- Upright wall in the chassis of a driverless pallet truck. One stands on each side of the drive wheel and ties the base plate to the deck above it.
- Datum: top face of the base plate, at the drive wheel's axle.
- The deck's underside is 122 mm up. The wall runs from the front skirt, 158 mm ahead of the axle, to the plates' rear edge, 300 mm behind it.
- Across the truck there is room between 183 mm (spring pillars) and 205 mm (caster well) from the centreline.
- Scanner cables cross it 125 mm ahead and 65 mm up, in a grommet for a 50 mm hole.
- A long key must reach the wheel's screws from outside, 40 mm ahead of the axle and 15 mm up.
- Load: the drive wheel carries about 6 kN, shared by two walls.
- Dry halls; 1,000 a year.

The wall has to join two plates, let a cable and a key through, and fit a 22 mm gap. A flat plate does all of that, so I laser cut it from S235 and weld it along its long edges.

It is 458 × 122 mm and 8 mm thick. Beside the cable hole 72 mm of height remain. Half of 6 kN over 8 × 72 mm is only 5 MPa in shear, so strength does not set the thickness. 8 mm leaves 14 mm of the gap free for the welds.

The cable hole is a plain 50 mm circle. For the key I cut a notch up from the lower edge, 24 mm wide and 30 mm high, with 10 mm corners. It leaves 15 mm above the screw's axis, and being open below it costs no extra pierced hole. The same outline serves both sides, so there is one part to stock.

CAD program (OpenSCAD, mm):

```openscad
// Chassis web. z = 0 is the base plate's top face; y runs to the rear, with the drive wheel's axle at y = -400.

$fn = 96;

BODY_BACK = -100;
SKIRT_FRONT = -563;
SKIRT_T = 5;
BASE_Z = 88;
BASE_T = 12;
DECK_TOP = 230;
DECK_T = 8;
BASE_TOP = BASE_Z + BASE_T;
DECK_Z = DECK_TOP - DECK_T;
WEB_T = 8;
WEB_HOLE = [-525, 165];
WEB_HOLE_D = 50;
KEY_NOTCH = [24, 30];
DRIVE_Y = -400;
WHEEL_BOLTS = 40;

module rounded_rectangle(size, r) {
    offset(r = r)
        square([size[0] - 2 * r, size[1] - 2 * r], center = true);
}

rotate([90, 0, 90])
    linear_extrude(height = WEB_T, center = true)
        difference() {
            translate([SKIRT_FRONT + SKIRT_T, 0])
                square([BODY_BACK - SKIRT_FRONT - SKIRT_T, DECK_Z - BASE_TOP]);
            translate([WEB_HOLE[0], WEB_HOLE[1] - BASE_TOP])
                circle(d = WEB_HOLE_D);
            // a long key reaches the wheel's screws from outside through this notch
            translate([DRIVE_Y - WHEEL_BOLTS, 0])
                rounded_rectangle([KEY_NOTCH[0], 2 * KEY_NOTCH[1]], 10);
        }
```
